- Upright on a drum lift's carriage, on which the rim clamp is set to the drum's height.
- Its foot, the datum, stands on a hollow crossmember 50.8 mm deep, over a 20 mm hole.
- The clamp has two sleeves, 52.3 mm square inside and 173 mm long together. Two 10 mm cross pins, 23 mm apart, hold the lower sleeve; the lower pin is 48 mm above its bottom edge. The upper sleeve also slides up 38 mm in use.
- The lowest setting puts the lower pin 55 mm above the foot. At least 150 mm of adjustment is needed.
- Worst load, at the top setting: 2.9 kN down, 88 mm in front of the post's axis, and 1.5 kN forward, 226 mm above the foot.
- Wet stores; greased by the user. 400 a year.

The sleeves call for a straight square bar with some play. A 50.8 mm box section leaves 1.5 mm in all, enough for a layer of zinc and grease. It is sawn from S355 with 4 mm walls and hot-dip galvanized; the hole under its foot and the open top let the zinc drain. A cap closes the top later.

At the foot the moment is 1.5 kN × 226 mm + 2.9 kN × 88 mm = 0.59 kNm, or about 58 MPa.

Nine cross holes at the pins' own 23 mm pitch give eight settings over 161 mm. They are 10.5 mm across and go through the side walls at mid-depth, where bending is least. If one pin takes the whole load, its two walls see 2.9 kN / (2 × 10 × 4) = 36 MPa.

The length is 431 mm. At the top setting, with the upper sleeve raised, the clamp reaches 379 mm, so it always stays on the post.

The model, in CadQuery:

```python
"""Post."""

import cadquery as cq

WALL = 4
CORNER = 6
PLAY = 0.5
CROSS_H = 57.15
UPPER_Z = 727.5
POST = 50.8
POST_TOP = 1187
PIN_D, PIN_Z, PIN_PITCH, PIN_HOLES = 10, 811, 23, 9
UPPER_TOP = UPPER_Z + CROSS_H / 2

POST_HOLES = [(0, PIN_Z - UPPER_TOP + k * PIN_PITCH) for k in range(PIN_HOLES)]

length = POST_TOP - UPPER_TOP

bore = (
    cq.Workplane("XY")
    .rect(POST - 2 * WALL, POST - 2 * WALL)
    .extrude(length)
    .edges("|Z")
    .fillet(CORNER - WALL)
)
pin_holes = (
    cq.Workplane("YZ")
    .pushPoints(POST_HOLES)
    .circle((PIN_D + PLAY) / 2)
    .extrude(POST, both=True)
)

result = (
    cq.Workplane("XY")
    .rect(POST, POST)
    .extrude(length)
    .edges("|Z")
    .fillet(CORNER)
    .cut(bore)
    .cut(pin_holes)
)
```
